- Cushion for each end of a row of 16 battery cells in a home battery. It passes the clamping force from the last cell to an insulating sheet and the end plate behind it.
- Cell face: 120 x 173 mm, flat except for 2 mm radii along its two 120 mm edges. The insulating sheet lies parallel to it, 1 mm away when the row is clamped.
- The row's length is held fixed. Its force is 1.8 kN when new and an estimated 5.4 kN at the end of life.
- Each 21 mm cell may swell by 3% in thickness. The cushions between cells are 3 mm thick when free and 2 mm when fitted.
- The cells should stay where they are along the row as they swell, because links are welded to them.
- Dry, closed housing, -5 to +45 °C outside, for the battery's whole life.
- 800,000 a year.

The pad has to keep pressing for years while its gap shrinks, so it is microcellular polyurethane foam of a battery grade, which takes hardly any set. It is a plain sheet, so a steel-rule die cuts it from adhesive-backed stock, and the adhesive holds it while the row is stacked.

- **Thickness 1.5 mm.** This is half of a cushion between cells, and it is squeezed by the same third, to 1 mm. A cell swells by 21 x 0.03 = 0.63 mm. The pad gives up half of that and the cushion on the cell's other side supplies the other half, so the cell grows about its own middle. 
- **Face 110 x 163 mm.** It ends 5 mm inside the can's edges, so it bears only on flat wall and clears the 2 mm radii. New, it presses with 1,800 / (110 x 163) = 0.1 MPa.

The model, in FreeCAD:

```python
"""End pad."""

import FreeCAD as App
import Part
from FreeCAD import Vector

CELL_W = 173
CELL_H = 120
CAN_MARGIN = 5
SPACER_CUT = 3
PAD_CUT = SPACER_CUT / 2  # half a spacer at each end, so that a cell swells about its own middle


def pad(w, h, r, thickness):
    box = Part.makeBox(w, h, thickness, Vector(-w / 2, -h / 2, 0))
    corners = [e for e in box.Edges if abs(e.CenterOfMass.z - thickness / 2) < 1e-6]
    return box.makeFillet(r, corners)


thickness = PAD_CUT

result = pad(CELL_H - 2 * CAN_MARGIN, CELL_W - 2 * CAN_MARGIN, 2, thickness)
Part.show(result)
```
